In three sections of an underwater vehicle the electronics chassis ends aft in a disc that carries the connector to the next section. Positions are x to starboard and y up from the hull's axis, in mm.

- The disc must pass through a ring of 164 bore.
- Two rails end on it, with M4 threads at (±72, 5).
- Connector: M26 × 1 body on the axis, with a flat 11.5 from its middle. In a locked joint the flat faces the keel; before locking it stands 15° clockwise of that, seen from aft. The connector must turn between the two and stop at both. A spring washer, 26.4 × 31.6, presses on the disc round it with 50 N.
- Two guide pins with M3 threads: (42, 0) and (−39.5, −14.4).
- In the nose only, an M8 trim rod at (0, −54).
- Dry air inside the hull. 9 a year.

Everything on this disc is a hole in a flat plate, so I cut it by laser from 3 mm 5052 sheet in one pass, with nothing to bend or machine.

Its diameter is 163.4 mm, which leaves 0.3 mm all round in the ring: it slides through, and still keeps the chassis near the middle.

The connector's hole does the one clever job. It is a 26.3 mm circle with two flats, 15° apart. The connector's own flat rests against one of them at each end of its turn, so the hole itself is the stop and no extra piece is needed. The spring washer bears on the plain metal round it and holds the connector at the angle where it was left.

The other holes are plain clearance: 4.5 mm for the rails, 3.4 mm for the guide pins' screws and 9 mm for the trim rod.

CAD program (build123d, mm):

```python
"""Aft disc."""

import math
from build123d import *

CLEAR = {3: 3.4, 4: 4.5, 5: 5.5, 8: 9}
TEETH = 12
LOCK_TURN = 180 / TEETH
DISC_T = 3
AFT_DISC_R = 81.7
CONNECTOR_D = 26
CONNECTOR_FLAT = 11.5
GUIDE_R = 42
GUIDES = (90, 250)
RAIL = 10
RAIL_Y = 72
TRIM_Z = -54


def sin(angle):
    return math.sin(math.radians(angle))


def cos(angle):
    return math.cos(math.radians(angle))


def clock(angle, r):
    return r * sin(angle), r * cos(angle)


RAIL_ENDS = [(side * RAIL_Y, RAIL / 2) for side in (-1, 1)]
GUIDE_PINS = [clock(a, GUIDE_R) for a in GUIDES]


def connector_hole(swing=0):
    """A D-hole, its flat toward the keel; with a second flat the connector swings so far between the two."""
    with BuildSketch(mode=Mode.PRIVATE) as flats:
        for turn, mode in ((0, Mode.ADD), (-swing, Mode.INTERSECT)):
            with Locations(Rot(0, 0, turn) * Pos(0, -CONNECTOR_FLAT - 0.05)):
                Rectangle(CONNECTOR_D, CONNECTOR_D, align=(Align.CENTER, Align.MAX), mode=mode)
    with BuildSketch(mode=Mode.PRIVATE) as hole:
        Circle(CONNECTOR_D / 2 + 0.15)
        add(flats.sketch, mode=Mode.SUBTRACT)
    return hole.sketch


with BuildPart() as disc:
    with BuildSketch():
        Circle(AFT_DISC_R)
        add(connector_hole(LOCK_TURN), mode=Mode.SUBTRACT)
        with Locations(*RAIL_ENDS):
            Circle(CLEAR[4] / 2, mode=Mode.SUBTRACT)
        with Locations(*GUIDE_PINS):
            Circle(CLEAR[3] / 2, mode=Mode.SUBTRACT)
        with Locations((0, TRIM_Z)):
            Circle(CLEAR[8] / 2, mode=Mode.SUBTRACT)
    extrude(amount=DISC_T)

result = disc.part
```
